Design the flange that ends an arm of an ultra-high-vacuum chamber and takes a removable cover.

- Datum: its sealing face. Depths run from there toward the chamber.
- Joint: CF160 to ISO 3669, so that any standard cover fits. The copper gasket is 171.25 mm outside, 152.6 inside and 2 thick.
- The cover is 203 across and 22 thick. Twenty M8 x 55 bolts on a 181 circle hold it, with a 1.6 washer at each end and 6.8 nuts. Tightened, the faces stand 0.3 apart.
- Arm tube: 152.4 outside, 146.4 inside, as drawn. Its square end lies at a depth of 9.5.
- The joint to the tube is permanent, leak-tight, and traps no gas on the vacuum side.
- Bolts are tightened to 20 N m; the bake reaches 200 °C.
- Leak testing with helium must be possible at the closed joint.
- Yearly need: 75.

ISO 3669 sets most of this face: 203 mm across, twenty 8.4 holes, and a knife edge on a 166.1 circle with its tip 0.65 under the face. The recess wall at 171.4 centres the gasket. Two grooves, 3 wide and 0.9 deep, let helium reach the gasket from outside.

The flange is turned and drilled in 304L, which welds to the tube and is harder than the copper it bites.

From the back, a 152.9 socket leaves a shoulder at 9.5. The tube stands on it, so the shoulder sets the arm's length. The 0.5 mm of play accepts tube as it is drawn.

The weld runs inside, at the 148 bore. The gap round the tube then opens to the air, and holds no gas that could leak slowly into the vacuum.

At 22 thick, the bolt's stack is 22 + 22 + 0.3 + 3.2 + 6.8 = 54.3, so a 55 mm bolt fills its nut.

CAD program (OpenSCAD, mm):

```openscad
// Fixed flange.

$fn = 360;

// CF160
outside = 203;
thick = 22;
holes = 20;
hole = 8.4;
circle = 181;
recess = 171.4;
knife = 166.1;
land = 9.5;
groove_w = 3;
groove_deep = 0.9;
root = 0.75;  // the radius between knife flank and recess wall

KNIFE_DEEP = 0.65;
KNIFE_TIP = 0.1;
KNIFE_FLANK = 20;
KNIFE_BACK = 70;
RECESS_FLOOR = 1.2;
RIM_CHAMFER = 0.8;
SMALL_EDGE = 0.3;
ARM_PLAY = 0.5;
ARM_D = 152.4;
ARM_FLANGE_BORE = 148;

bore = ARM_FLANGE_BORE;
socket = ARM_D + ARM_PLAY - 0.4 + 0.4;
eps = 0.01;

// The holes straddle the leak-check grooves.
module bolt_circle() {
    for (k = [0 : holes - 1])
        rotate((k + 0.5) * 360 / holes)
            translate([circle / 2, 0])
                children();
}

// Section of what is turned out of a CF face.
module knife_recess() {
    back = knife / 2 - KNIFE_TIP;
    flank_top = KNIFE_DEEP + (recess - knife) / 2 * tan(KNIFE_FLANK);
    root_x = recess / 2 - root;
    root_z = flank_top - root / tan((90 - KNIFE_FLANK) / 2);

    polygon(concat(
        [[0, -eps], [recess / 2, -eps]],
        [for (i = [0 : 12])
            let (a = i * (90 + KNIFE_FLANK) / 12)
            [root_x + root * cos(a), root_z + root * sin(a)]],
        [[knife / 2, KNIFE_DEEP],
         [back, KNIFE_DEEP],
         [back - (RECESS_FLOOR - KNIFE_DEEP) / tan(KNIFE_BACK), RECESS_FLOOR],
         [0, RECESS_FLOOR]]
    ));
    translate([0, -eps])
        square([recess / 2, KNIFE_DEEP + eps]);
}

module slot(length, width) {
    hull()
        for (x = [-length / 2, length / 2])
            translate([x, 0])
                circle(d = width, $fn = 96);
}

module cf_blank() {
    difference() {
        rotate_extrude()
            polygon([
                [0, 0],
                [outside / 2 - SMALL_EDGE, 0],
                [outside / 2, SMALL_EDGE],
                [outside / 2, thick - RIM_CHAMFER],
                [outside / 2 - RIM_CHAMFER, thick],
                [0, thick]
            ]);

        translate([0, 0, -1])
            linear_extrude(thick + 2)
                bolt_circle()
                    circle(d = hole, $fn = 96);

        // leak-check grooves
        translate([0, 0, -groove_deep])
            linear_extrude(2 * groove_deep)
                for (a = [0, 180])
                    rotate(a)
                        translate([outside / 2, 0])
                            slot(outside - recess + 2 * SMALL_EDGE, groove_w);

        rotate_extrude()
            knife_recess();
    }
}

// Through bore, socket for the arm and the chamfer at its mouth.
module arm_socket() {
    rotate_extrude()
        polygon([
            [0, -1],
            [bore / 2, -1],
            [bore / 2, land],
            [socket / 2, land],
            [socket / 2, thick - SMALL_EDGE],
            [socket / 2 + SMALL_EDGE + eps, thick + eps],
            [0, thick + eps]
        ]);
}

difference() {
    cf_blank();
    arm_socket();
}
```
